We need a rear bumper for a small tracked toy, one that a child may pull backward with 69 N at the middle of its upper edge; 100,000 a year. Measured in mm from the wheelbase's middle (x), the centre plane (y) and the ground (z), the hull's flat underside lies at z 12 and has two pilot holes for 2.6 screws at x -64.7, y ±11.6. It ends at x -70, where the tail wall rises and leans out by 3 degrees. In front, the belly steps down at x -55.2. Two wells for the body's screws, 6.4 mm across, open in the underside at x -59.5, y ±21, and the bumper must leave them free. A slide switch with a 3 mm knob sits in the underside at x -58.8 and moves 3 mm across the middle; a finger must reach it. The tracks begin at y ±41.5 and end at x -83, and the bumper should protect the tail up to about z 40 without standing out beyond them.

A pull at the top is the hard case. The hoop's top tube lies 26 mm above the hull's underside, so I screw a foot under the hull and run it forward to a heel 8.9 mm past the screws. The heel presses up on the hull, and each screw carries 69 × 26 / 8.9 / 2 = 100 N.

The foot is 3.4 mm thick. It is weakest beside the screws, where their cups and the 14 mm notch for the finger leave 21 to 26 mm of width: 69 × 27 / 43 = 43 MPa. ABS would be at its yield, so the bar is moulded in polycarbonate, which yields at about 60 MPa.

The hoop is a 4.4 mm tube with a thin flange inside it and a 1.6 mm plate below. Four ribs behind the plate end 0.1 mm from the tail wall, so a push from behind goes into the hull and doesn't bend the foot. The screw holes lean with the bar, so that their core pins draw along it.

CAD program (build123d, mm):

```python
"""Rear bar."""

import functools
from math import cos, radians, sin, tan
from build123d import *

SIDES = (1, -1)
BASE = (Align.CENTER, Align.CENTER, Align.MIN)
DRAFT = 0.6
CLEAR = 2.9
BOSS = 5.6
SEAM_GAP = 0.2
BOTTOM, END_BOTTOM, WALL, RAMP_X, STEP_X = 8.5, 12, 1.6, (44, 50), -55.2  # the belly steps up to nose and tail
HULL_SIDE, HULL_NOSE, HULL_TAIL = Vector(0, 35.6, 49), Vector(77.5, 0, 53), Vector(-71.5, 0, 38)
NOSE_DRAFT, TAIL_DRAFT, SIDE_DRAFT, CHIN_R = 4.5, 3, 1.2, 1.5
SEAM_FRONT = Vector(71.2, 25.9, 53)
SEAM_REAR_X = 58.4
CHEEK_TURN = 50.5
QUARTER_TURN = 123
REAR_BAR_SCREW = (-64.7, 11.6)
FOOT, FOOT_WEB, HEEL, KNEE_R = 3.4, 2, 2, 4.5  # a bar's foot: its thickness, that under the screw heads and at its heel
BAR_R, BAR_FLANGE = 2.2, 3.6
BAR_GUSSET = [(1, 3.2), (16.5, 3.2), (16.5, 4.9), (1, 4.9)]
REAR_PLATE, REAR_STRUT, REAR_RIB = [(0, 13.6), (17, 24.3)], [(1, 11), (16.5, 14), (16.5, 15.7), (1, 12.7)], [(0, 1), (17, 1), (17, -16), (0, -16)]
REAR_BAR = dict(foot=(-73, END_BOTTOM - 0.4), lean=16.5, hoop=[(0, 14.4), (20, 26.4), (27.2, 17.6)], screw=REAR_BAR_SCREW, way=-1,
                knee=1.2, plan=[(-77, 13), (-72, 16), (-65.5, 27), (-62.5, 17.6), (-55.8, 16)])  # knee: how far the foot's outer face lies out of the hoop's middle plane; plan: x, y of the foot
SWITCH_X = -58.8


def across(p):
    return Vector(p.X, -p.Y, p.Z)


def slab(points, half):
    """An (x, z) outline drawn across the toy."""
    with BuildPart() as solid:
        with BuildSketch(Plane.XZ):
            Polygon(*points, align=None)
        extrude(amount=half, both=True)
    return solid.part


def block(x, y, length, width, z0, z1, draft=DRAFT):
    """A drafted rectangle, full size at z0."""
    less = 2 * abs(z1 - z0) * tan(radians(draft))
    rims = [Wire.make_rect(length - d, width - d, Plane((x, y, z))) for d, z in ((0, z0), (less, z1))]
    return Solid.make_loft(rims, ruled=True)


def tube(points, r, bend, close=False):
    with BuildPart() as solid:
        with BuildLine() as path:
            FilletPolyline(*points, radius=bend, close=close) if len(points) > 2 else Line(*points)
        line = path.wire()
        with BuildSketch(Plane(line @ 0, z_dir=line % 0)):
            Circle(r)
        sweep(path=line)
    return solid.part


def wall_plane(point, turn, draft):
    """An upright face that looks along the angle turn in plan and leans out by the draft."""
    t, d = radians(turn), radians(draft)
    return Plane(point, z_dir=(cos(t) * cos(d), sin(t) * cos(d), -sin(d)))


def trimmed(solid, planes, inset):
    """What lies behind the planes and their mirror images, by the inset."""
    with BuildPart() as form:
        add(solid)
        for plane in planes:
            split(bisect_by=plane.offset(-inset), keep=Keep.BOTTOM)
            if abs(plane.z_dir.Y) > 0.01:
                split(bisect_by=Plane(across(plane.origin), z_dir=across(plane.z_dir)).offset(-inset), keep=Keep.BOTTOM)
    return form.part


HULL_FACES = [wall_plane(HULL_SIDE, 90, SIDE_DRAFT), wall_plane(SEAM_FRONT, CHEEK_TURN, NOSE_DRAFT), wall_plane(HULL_TAIL, 180, TAIL_DRAFT),
              wall_plane(Vector(HULL_TAIL.X, 23.8, HULL_TAIL.Z), QUARTER_TURN, 2)]


@functools.cache
def hull_form(inset=0.0):
    """The tub, running on above its rim. The nose flares out under the body."""
    belly, low = (z + min(inset, WALL) for z in (BOTTOM, END_BOTTOM))
    x, z = HULL_NOSE.X - inset, HULL_NOSE.Z - 1 + inset / 3
    with BuildPart() as tub:
        with BuildSketch(Plane.XZ) as profile:
            Polygon((-90, low), (STEP_X + inset - 0.4, low), (STEP_X + inset, belly), (RAMP_X[0] - inset / 4, belly), (RAMP_X[1] - inset / 4, low), (x - (z - low) * tan(radians(NOSE_DRAFT)), low),
                    (x, z), (x + 6, z + 9), (x + 6, 70), (-90, 70), align=None)
            fillet(profile.vertices().sort_by_distance((x, z))[0], 6 + inset)
        extrude(amount=45, both=True)
    with BuildPart() as form:
        add(trimmed(tub.part, HULL_FACES, inset))
        if inset < 2:
            corners = [e for e in form.edges() if abs(e.center().X) > 68 and abs(e.center().Y) > 10 and low + 1 < e.center().Z < 69]
            fillet(corners, 3.6 - inset)
        if inset <= 0:
            fillet([e for e in form.edges() if e.center().X > SEAM_REAR_X and abs(e.center().Z - low) < 0.01], CHIN_R - inset)
    return form.part


def bar_plane(bar):
    """x runs up the bar, z out of its face."""
    lean, way = radians(bar["lean"]), bar["way"]
    return Plane((bar["foot"][0], 0, bar["foot"][1]), x_dir=(way * sin(lean), 0, cos(lean)), z_dir=(way * cos(lean), 0, -sin(lean)))


def both_sides(half):
    return [*half, *((u, -v) for u, v in half[::-1])]


def bar_foot(bar):
    """It is screwed under the hull and bends up round the hull's edge. A pull on the hoop presses its heel up"""
    plane, x, way, low = bar_plane(bar), bar["screw"][0], bar["way"], END_BOTTOM - FOOT
    heel, face = bar["plan"][-1][0], plane.from_local_coords((0, 0, bar["knee"]))
    knee = face + plane.x_dir * ((low - face.Z) / plane.x_dir.Z)
    upper = [plane.from_local_coords((u, 0, n)) for u, n in ((2.6, bar["knee"]), (4, 0), (2, -5))]
    with BuildPart() as foot:
        with BuildSketch(Plane.XZ) as section:
            Polygon((heel, END_BOTTOM), (heel + way * 0.2, END_BOTTOM - HEEL), (x - way * 3, low), *((p.X, p.Z) for p in (knee, *upper)), align=None)
            fillet(section.vertices().sort_by_distance((knee.X, knee.Z))[0], KNEE_R)
        extrude(amount=30, both=True)
        with BuildSketch() as plan:
            Polygon(*both_sides(bar["plan"]), align=None)
            fillet([v for v in plan.vertices() if abs(v.Y) > 20], 2.5)
        extrude(amount=30, dir=(0, 0, 1), mode=Mode.INTERSECT)
        with Locations(*[(x, side * (bar["hoop"][0][1] + 10), END_BOTTOM) for side in SIDES]):  # above its seat it ends in the tubes
            Box(50, 20, 10, align=BASE, mode=Mode.SUBTRACT)
    return foot.part


def bar_screw_holes(bar, reach=FOOT + 1):
    """The pins that core them draw along the bar, so they lean with it"""
    (x, y), holes = bar["screw"], []
    for d, top, depth in ((CLEAR, END_BOTTOM, FOOT_WEB), (BOSS - 0.2, END_BOTTOM - FOOT_WEB, FOOT - FOOT_WEB)):
        run = depth * tan(radians(bar["lean"]))
        with BuildSketch(Plane.XY.offset(top)) as mouths:
            with Locations(*[(x + bar["way"] * run / 2, side * y) for side in SIDES]):
                SlotCenterToCenter(run, d)
        holes += [Solid.extrude(mouth, bar_plane(bar).x_dir * -reach) for mouth in mouths.sketch.faces()]
    return holes


def bar_frame(bar):
    """The tube hoop with its inner flange and its foot."""
    plane = bar_plane(bar)
    hoop = [plane.from_local_coords((u, v, 0)) for u, v in both_sides(bar["hoop"])]
    leg = Vector(-bar["way"] * 7, 0, 1)
    with BuildPart() as frame:
        add(tube([hoop[0] + leg, *hoop, hoop[-1] + leg], BAR_R, 3))
        with BuildSketch(plane.offset(-0.6)):
            Polygon(*both_sides([(4, bar["hoop"][0][1] + 2.2), *bar["hoop"][1:]]), align=None)
            offset(amount=-0.6, kind=Kind.INTERSECTION)
            offset(amount=-BAR_FLANGE, kind=Kind.INTERSECTION, mode=Mode.SUBTRACT)
        extrude(amount=1.2)
        add(bar_foot(bar))
        add(hull_form(), mode=Mode.SUBTRACT)
        add(bar_screw_holes(bar), mode=Mode.SUBTRACT)
    return frame.part


def bar_ribs(bar, strut, back):
    """Four ribs behind a bar, which grow out of its foot and lean on the hull when it is pushed. strut: (up, across); back: (up, out of the face)"""
    plane = bar_plane(bar)
    with BuildPart() as ribs:
        with BuildSketch(plane.offset(0.7)) as roots:
            for side in SIDES:
                for root in (strut, BAR_GUSSET):
                    Polygon(*[(u, side * v) for u, v in root][::side], align=None)
        extrude(roots.sketch, amount=17, dir=-plane.z_dir, taper=1)
        add(slab([(p.X, p.Z) for p in (plane.from_local_coords((u, 0, n)) for u, n in back)], 40), mode=Mode.INTERSECT)
        add(hull_form(-SEAM_GAP / 2), mode=Mode.SUBTRACT)
    return ribs.part


def finger_notch():  # room for a finger at the switch
    return block(SWITCH_X + 2, 0, 16, 14, END_BOTTOM - FOOT, END_BOTTOM, 0)


with BuildPart() as bar:
    add(bar_frame(REAR_BAR))
    with BuildSketch(bar_plane(REAR_BAR).offset(-0.8)):
        Polygon(*both_sides(REAR_PLATE), align=None)
    extrude(amount=1.6)
    add(bar_ribs(REAR_BAR, REAR_STRUT, REAR_RIB))
    add(finger_notch(), mode=Mode.SUBTRACT)

result = bar.part
```
